This is the turning face of a robot's hip drive. It sits in the inner ring of a crossed roller bearing, 70 mm bore and 8 mm wide, and a separate clamp ring, 3.5 mm thick and 47 mm in bore, must hold that ring from behind. From the bearing's rear face, the leg link bolts on 13 mm ahead with six M5 screws on a 48 mm circle. A planet carrier lies against the back; its three 6 mm pins on a 32.4 mm circle pass through and stand 4 mm out into the link, with three M4 threads midway between them. A 2 mm sensor spindle is bonded in on the axis from behind. Ahead of the bearing, a fixed lip of 81 mm bore surrounds everything. Peak torque is 120 N m and tilting moment 320 N m; 120 pieces a year.

Every surface that matters is round and concentric, so I turn it from 7075 in two chuckings and drill it on the mill. A 74 mm rim gives the bearing's ring a 2 mm shoulder and stays 3.5 mm clear of the fixed lip.

The seat behind the rim is 7.85 mm long, 0.15 less than the ring. The clamp ring therefore meets the bearing first. Its screws pull at 32 mm radius, inside the bearing's contact at about 36 mm, so it tips until its inner edge, at 23.5 mm, lands on the flange too. The bearing gets (32 − 23.5) / (36 − 23.5) = 68% of the screws' pull. Twelve M3 threads on a 64 mm circle, 8 mm deep, pull it up. I estimate that it opens at 500 N m of tilt, to be tested against the 320 asked.

Torque goes through the pins: 120 / (3 × 0.0162) = 2.5 kN each. Over 12.85 mm of flange that is 32 MPa in the holes. The carrier's three M4 heads are sunk 4.4 mm so that the link lies flat. The spindle's hole is blind, 9.85 mm deep.

The part in CadQuery (millimetres):

```python
"""Hip output flange. z = 0 is the drive's mounting face, 2 mm behind the bearing's rear face; the leg link lies toward +z."""

import cadquery as cq

LEAD = 0.5
DRAW = 0.15  # a bearing's retainer stops so far short of its mate, and its screws squeeze the ring
PITCH = 0.5  # M3
CLEARANCE = 4.5  # M4
COUNTERBORE = (8, 4.4)  # M4

bore = 70  # of the crossed roller bearing
output_circle = 48
tooth = 0.6  # module of the planetary gears
SUN_TEETH, LEG_RING_TEETH = 12, 96
ROLLER_WIDTH = 8
INNER_SHOULDER = 4
LEG_FACE = 15
LEG_SEAT = 2
CLAMP_SCREWS = 12
CLAMP_INSET = 3
DRIVE_PIN = 6
SPINDLE_D = 2
SPINDLE_DEPTH = 10

FLANGE_REAR = LEG_SEAT + DRAW

shoulder, rim = LEG_SEAT + ROLLER_WIDTH, bore + INNER_SHOULDER
planet_circle = (LEG_RING_TEETH + SUN_TEETH) * tooth / 2
clamp_circle = bore - 2 * CLAMP_INSET

rear = cq.Workplane("XY", origin=(0, 0, FLANGE_REAR))
front = cq.Workplane("XY", origin=(0, 0, LEG_FACE))

part = (
    rear.circle(bore / 2)
    .extrude(shoulder - FLANGE_REAR)
    .faces(">Z")
    .workplane()
    .circle(rim / 2)
    .extrude(LEG_FACE - shoulder)
    .faces("<Z or >Z")
    .edges()
    .chamfer(LEAD)
)

# output screws, M5
part = part.copyWorkplane(front).polarArray(output_circle / 2, 30, 360, 6).hole(5)

# clamp screws, M3: thread, then tap drill
part = (
    part.copyWorkplane(rear)
    .polarArray(clamp_circle / 2, 15, 360, CLAMP_SCREWS)
    .circle(3 / 2)
    .cutBlind(8)
    .copyWorkplane(rear)
    .polarArray(clamp_circle / 2, 15, 360, CLAMP_SCREWS)
    .circle((3 - PITCH) / 2)
    .cutBlind(8 + 3 * PITCH)
)

# carrier screws, M4, between the drive pins
part = (
    part.copyWorkplane(front)
    .polarArray(planet_circle / 2, 60, 360, 3)
    .cboreHole(CLEARANCE, *COUNTERBORE)
    .copyWorkplane(front)
    .polarArray(planet_circle / 2, 0, 360, 3)
    .hole(DRIVE_PIN)
)

# spindle
part = (
    part.copyWorkplane(rear)
    .circle(SPINDLE_D / 2)
    .cutBlind(LEG_SEAT + SPINDLE_DEPTH - FLANGE_REAR)
)

result = part
```
